- Job: pass a knock on a floor robot's bumper to a microswitch, and push the bumper back out.
- Datum: the pivot axis. x runs along the lever, y outward to the bumper.
- Pivot: a fixed plastic post, 5.9 mm, with 3.3 mm between its shoulder and a washer.
- Bumper: its inner face stands at y 18.9 near x 28, and moves in by 2.5 mm in a knock from ahead, but by only 1.6 mm in one from the side.
- Return spring: 5.5 mm outside, 4.6 mm inside. It pushes outward at x 20 with about 2 N; its lever end lies at y −2.
- Fixed stop: at x 12, facing inward at y 2.
- Switch: plunger at x −12, held pressed at y −2 while the bumper is out. Its travel is 1 mm.
- The bumper has its own stops, so impacts don't reach the lever.
- Household dust, no lubrication.
- 120,000 a year.

The lever must turn freely on a dry plastic post and turn 2.5 mm of bumper travel into about 1 mm at the switch. The given positions do that for a knock from ahead: 2.5 × 12 / 28 = 1.1 mm, enough to release the plunger fully. A knock from the side gives only 1.6 × 12 / 28 = 0.7 mm, which leaves the plunger 0.3 mm short of full release. Before the lever is made, the switch must therefore be fixed as one whose contacts change over within the first 0.6 mm of the plunger's way out.

I mould it in acetal, which slides on the post without grease. It is a flat plate 3 mm thick, leaving 0.3 mm under the washer. The bore is 6.05 mm in a 10 mm boss.

The arm is 4 mm wide, so its faces lie at y ±2, where stop, spring and plunger meet it. At 2 N × 20 mm, a 4 × 3 mm section sees 5 MPa. A cranked finger reaches the bumper and ends in a 6 mm round, which slides on the face as the lever turns. A spigot 3 mm square enters the spring and keeps it in place; its 4.2 mm diagonal clears the coils.

The part in build123d (millimetres):

```python
"""Bumper lever. About its pivot; +y is outward, the tip lies at +x."""

import math
from build123d import *

WALL = 2.0
DRAFT = 1.0
BODY_R = 173
LEVER_PIVOT = (28, 152)
LEVER_SPRING, LEVER_SWITCH = (8, 134, 16), 40  # spring: off the robot's radius through the tip, seat along that radius, fitted length; switch: off that radius


def rect(x0, x1, y0, y1, r=0):
    with BuildSketch(mode=Mode.PRIVATE) as sketch:
        with Locations(((x0 + x1) / 2, (y0 + y1) / 2)):
            Rectangle(abs(x1 - x0), abs(y1 - y0))
        if r:
            fillet(sketch.vertices(), r)
    return sketch.sketch


def disc(d, *places):
    with BuildSketch(mode=Mode.PRIVATE) as sketch:
        with Locations(*[tuple(p[:2]) for p in places or [(0, 0)]]):
            Circle(d / 2)
    return sketch.sketch


def hull(*circles):
    """The outline round circles (x, y, r), given anticlockwise."""
    pairs = list(zip(circles, circles[1:] + circles[:1]))
    ways = [math.atan2(b[1] - a[1], b[0] - a[0]) - math.acos((a[2] - b[2]) / math.dist(a[:2], b[:2])) for a, b in pairs]
    on = lambda c, way: (c[0] + c[2] * math.cos(way), c[1] + c[2] * math.sin(way))
    with BuildSketch(mode=Mode.PRIVATE) as sketch:
        with BuildLine():
            for (a, b), way, after in zip(pairs, ways, ways[1:] + ways[:1]):
                Line(on(a, way), on(b, way))
                ThreePointArc(on(b, way), on(b, way + (after - way) % math.tau / 2), on(b, after))
        make_face()
    return sketch.sketch


def slot(a, b, width):
    return hull((*a, width / 2), (*b, width / 2))


def prism(outline, a, b, draft=DRAFT, along="z"):
    """The outline extruded from level a to level b, narrowing toward b. It is drawn in (x, y) along z, (y, z) along x, and (x, z) along y."""
    plane, sign = {"x": (Plane.YZ, 1), "y": (Plane.XZ, -1), "z": (Plane.XY, 1)}[along]
    start, way = plane.offset(sign * a), plane.z_dir * sign * (b - a)
    solids = [Solid.extrude(face, way) for face in (start * outline).faces()]
    if draft:
        walls = lambda solid: [f for f in solid.faces() if abs(f.normal_at().dot(way.normalized())) < 0.5]
        solids = [s.draft(walls(s), Plane(start.origin, z_dir=way), draft) for s in solids]
    return Part(Compound(solids).wrapped)


def pad(*sizes):
    add(prism(*sizes))


def pocket(*sizes):
    add(prism(*sizes), mode=Mode.SUBTRACT)


def hole(d, places, a, b, along="z"):
    pocket(disc(d, *places), a, b, 0, along)


with BuildPart() as lever:
    tip = (LEVER_PIVOT[0], BODY_R - WALL - 0.13 - 3 - LEVER_PIVOT[1])
    seat = LEVER_PIVOT[0] - LEVER_SPRING[0]
    outline = disc(10) + rect(LEVER_PIVOT[0] - LEVER_SWITCH - 3, seat + 4, -2, 2, 1) + slot((seat + 1, 1), tip, 4) + disc(6, tip) + rect(seat - 1.5, seat + 1.5, -6, 0, 0.6)
    pad(outline, -1.5, 1.5, 0)
    hole(6.05, [(0, 0)], -2, 2)

result = lever.part
```
